- Middle panel of an EEG cap: it holds the electrodes along the top of the head in place and joins the two side panels.
- Datum: head centre at its widest level, X to the left, Y to the rear, Z up. The head is 152 mm wide and 194 mm long, and rises 96 mm above the datum.
- Electrodes for this panel, seen from above: X 0 and ±18 at Y −38, 28 and 56; X ±18 at Y −6; X 0 at Y 0. The next ones, on the side panels, begin at X ±44.
- Each electrode snaps in with a 6 mm neck under a 13 mm flange, and suits cloth about 2 mm thick.
- Seams to the side panels may run anywhere that clears the flanges.
- The eyes stay free; the back of the head is covered, and a 40 g amplifier, 68 × 38 mm, sits there on the middle line.
- Gel, sweat and frequent washing. 20 a year.

Electrodes read well only if the cloth lies on the head without folds. I use 2 mm stretch fabric set over a head block, so the panel takes the double curve before it is sewn. A hollow punch then cuts twelve 6 mm holes square to the surface, and the electrode necks snap into them.

The seams run at X ±28 mm. Seen from above, the flanges of the electrodes at 18 mm reach 24.5 mm, and those at 44 mm begin at 37.5 mm, so no flange sits on a seam. The result is one strip, 56 mm wide, from forehead to nape, with the whole middle row of electrodes on unbroken cloth.

The hem slopes down to the rear by 20° against the head's own level. This keeps the cloth above the eyes and takes the cloth under the curve of the back of the head, where it holds the cap down.

The part in CadQuery (millimetres):

```python
"""Cap crown. The origin is the head's centre, but the head is turned 20 degrees about X, its back upward, so that the hem lies level."""

import math
import cadquery as cq

sin, cos = (lambda a, f=f: f(math.radians(a)) for f in (math.sin, math.cos))
HEAD, HEAD_N, JAW_N, CHIN_JUT = (76, 97, 96, 125), 2.3, 2, 36
CAP_T, CAP_SEAM, CAP_TILT, CAP_HEM = 2, 28, 20, -35
ELECTRODE_HOLE = 6
ELECTRODES = [(x, y) for y, xs in ((-38, (0, 18, 44)), (0, (0,)), (-6, (18, 44, 64)), (28, (0, 18, 44)), (56, (0, 18, 44))) for x in sorted({*xs, *(-v for v in xs)})]


def smooth(sections):
    """A loft through closed splines."""
    return cq.Solid.makeLoft([
        cq.Wire.assembleEdges([cq.Edge.makeSpline(points, periodic=True, parameters=list(range(len(points) + 1)))])
        for points in sections
    ])


def head_point(latitude, longitude):
    half, deep, crown, chin = HEAD
    n, high = (HEAD_N, crown) if latitude > 0 else (JAW_N, chin)
    reach = (abs(cos(latitude)) ** n + abs(sin(latitude)) ** n) ** (-1 / n)
    r, h = reach * cos(latitude), reach * sin(latitude)
    return cq.Vector(-half * r * cos(longitude), -deep * r * sin(longitude) - CHIN_JUT * min(h, 0) ** 4, high * h)


def on_head(latitude, longitude, grow=0):
    """The point that lies outward of the head there by grow; the face lies at longitude 90."""
    around, up = (head_point(latitude + a, longitude + t) - head_point(latitude - a, longitude - t) for a, t in ((0, 0.1), (0.1, 0)))
    return head_point(latitude, longitude) + around.cross(up).normalized() * grow


def egg(grow=0):
    tips = [[head_point(k * 88.8, t) + cq.Vector(0, 0, k * grow) for t in range(0, 360, 15)] for k in (-1, 1)]
    return smooth([tips[0], *([on_head(a, t, grow) for t in range(0, 360, 15)] for a in range(-84, 85, 6)), tips[1]])


def on_cap(x, y):
    """The place on the outside of the crown above (x, y), Z outward."""
    half, deep, crown, _ = (v + CAP_T for v in HEAD)
    r = math.hypot(x / half, y / deep)
    h = (1 - r ** HEAD_N) ** (1 / HEAD_N)
    normal = cq.Vector(r ** (HEAD_N - 2) * x / half ** 2, r ** (HEAD_N - 2) * y / deep ** 2, h ** (HEAD_N - 1) / crown).normalized()
    return cq.Location(cq.Plane(cq.Vector(x, y, crown * h), cq.Vector(0, 1, 0).cross(normal), normal))


CAP_TURN = cq.Location((0, 0, 0), (1, 0, 0), CAP_TILT)  # brings the hem level
CROWN_HOLES = [CAP_TURN * on_cap(x, y) for x, y in ELECTRODES if abs(x) < CAP_SEAM]


def head_block(grow=0):
    return egg(grow).rotate((0, 0, 0), (1, 0, 0), CAP_TILT)


holes = cq.Workplane("XY").pushPoints(CROWN_HOLES).cylinder(10, ELECTRODE_HOLE / 2)

panel = (
    cq.Workplane("XY", origin=(0, 0, CAP_HEM))
    .box(2 * CAP_SEAM, 240, 120 - CAP_HEM, centered=(True, True, False))
    .intersect(cq.Workplane(obj=head_block(CAP_T)))
    .cut(cq.Workplane(obj=head_block()))
    .cut(holes)
)

result = panel
```
